Under the robot's chest plate hang three motor controllers, and they need a cover.

Origin: the middle of the plate's underside, x along its length, z up. The plate's outline is two circles of 55 mm radius at x = ±94, joined by flats at y = ±48. The controllers stand side by side within x −128 to −32 and y ±34, and reach down to z −68. Their leads bend below them, down to −83.5. The leads to the rest of the robot go up through a 48 mm opening in the plate, centred on the origin. A terminal block, 44 x 20 mm and 20 mm deep, is centred at x −8, y −34.

At x = 94 the torso's drum, 54 mm in radius, turns below the plate and must stay clear. M3 threads in the plate are at (−140, 0), (−80, ±41) and (20, ±39). Three service sockets with M6 threads go through the rear side (+y) at x −34, −45 and −56, z −19.

The controllers give off heat. The cover comes off downward. Three a year.

The cover follows the plate's outline, 0.3 mm inside it, so a small error does not show as a step. It ends in a flat wall at x = 37, which leaves 3 mm to the turning drum.

It is 88 mm deep with a 3 mm floor. The leads then hang 1.5 mm above that floor. The side walls are 2.7 mm.

Five short bosses at the rim take the screws. Only the top 12 mm is solid there, because full-height posts would take room from the leads. The screws go up through 5.9 mm holes in the floor and seat 8 mm below the plate, so a long key reaches them from underneath.

Eleven slots of 4 x 56 mm in the floor let air in to the controllers. Warm air leaves upward, past the leads in the plate's opening. The sockets get 6.4 mm holes.

With three a year and a curved outline, sintered PA12 needs no tool. It is filled and painted afterwards.

The part in build123d (millimetres):

```python
"""Controller box."""

import math
from collections import namedtuple
from functools import cache
from build123d import *

LOBE_X = 94
LOBE_R = 55
CHEST_FLAT = 48
COVER_WALL = 3
BOX_H = 88
BOX_END = 37
BOX_SCREWS = [(-140, 0), (-80, 41), (-80, -41), (20, 39), (20, -39)]
SOCKET_XS, SOCKET_Z = (-34, -45, -56), -19
METRIC = {3: (0.5, 3.4, 5.5, 2.5), 4: (0.7, 4.5, 7, 3), 5: (0.8, 5.5, 8.5, 4), 6: (1, 6.6, 10, 5), 8: (1.25, 9, 13, 6)}
COUNTERBORE = {3: 5.9, 4: 7.6, 5: 9.2, 6: 10.8}
SUNK = 0.3  # a countersunk head lies this far under the surface
UP = (0, 0, 1)
CUT = Mode.SUBTRACT


def block(xs, ys, zs, mode=Mode.ADD):
    with Locations((min(xs), min(ys), min(zs))):
        Box(*(abs(b - a) for a, b in (xs, ys, zs)), align=Align.MIN, mode=mode)


def span(width, middle=0):
    return middle - width / 2, middle + width / 2


Drilling = namedtuple("Drilling", "kind size at along depth extra")


def holes(kind, size, points, along, depth, extra=0):
    return [Drilling(kind, size, Vector(p), Vector(along), depth, extra) for p in points]


def sink_d(size):
    return 2.24 * size + 2 * SUNK


def hole_d(h):
    return METRIC[h.size][1] if h.kind in ("clear", "counterbored", "countersunk") else h.size + (h.kind == "insert")


def hole_steps(h):
    """Diameter and depth at each corner of a hole."""
    d = hole_d(h)
    if h.kind == "counterbored":
        return [(COUNTERBORE[h.size], 0), (COUNTERBORE[h.size], h.extra), (d, h.extra), (d, h.depth)]
    if h.kind == "countersunk":
        return [(sink_d(h.size) + 1, -0.5), (d, (sink_d(h.size) - d) / 2), (d, h.depth)]
    if h.kind == "tapped" and h.extra:
        return [(d, 0), (d, h.depth), (d - METRIC[h.size][0], h.depth), (d - METRIC[h.size][0], h.depth + h.extra)]
    return [(d, 0), (d, h.depth)]


def drilled(drillings):
    tools = []
    for h in drillings:
        steps = hole_steps(h)
        half = Face(Wire.make_polygon([(d / 2, 0, z) for d, z in [(0, steps[0][1]), *steps, (0, steps[-1][1])]]))
        tools.append(Plane(h.at, z_dir=h.along) * Solid.revolve(half, 360, Axis.Z))
    add(tools, mode=CUT)


def chest_outline(inset=0):
    with BuildSketch() as outline:
        Rectangle(2 * LOBE_X, 2 * (CHEST_FLAT - inset))
        with Locations((-LOBE_X, 0), (LOBE_X, 0)):
            Circle(LOBE_R - inset)
        fillet(outline.vertices().filter_by(lambda v: abs(v.X) < LOBE_X - 1), 12 + inset)
    return outline.sketch_local


BOX_BOLTS = holes("counterbored", 3, [(x, y, -BOX_H) for x, y in BOX_SCREWS], UP, BOX_H, BOX_H - 8)


@cache
def make_controller_box():
    outside, inside = chest_outline(0.3), chest_outline(COVER_WALL)
    with BuildPart() as room:
        extrude(inside, COVER_WALL - BOX_H)
        block((BOX_END - COVER_WALL, 2 * LOBE_X), span(4 * LOBE_R), (0, -BOX_H), CUT)
        for x, y in BOX_SCREWS:
            if y:
                block(span(10, x), (y - math.copysign(4.5, y), math.copysign(LOBE_R, y)), (0, -12), CUT)
            else:
                block((x + 5, -2 * LOBE_X), span(10), (0, -12), CUT)
    with BuildPart() as box:
        extrude(outside, -BOX_H)
        fillet(box.faces().sort_by(Axis.Z)[0].edges(), 2)
        block((BOX_END, 2 * LOBE_X), span(4 * LOBE_R), (0, -BOX_H), CUT)
        add(room.part, mode=CUT)
        drilled(BOX_BOLTS + holes("plain", 6.4, [(x, CHEST_FLAT + 2, SOCKET_Z) for x in SOCKET_XS], (0, -1, 0), 6))
        for x in range(-110, 20, 12):  # vents in the floor
            block(span(4, x), span(56), (-BOX_H, COVER_WALL - BOX_H), CUT)
    return box.part


result = make_controller_box()
```
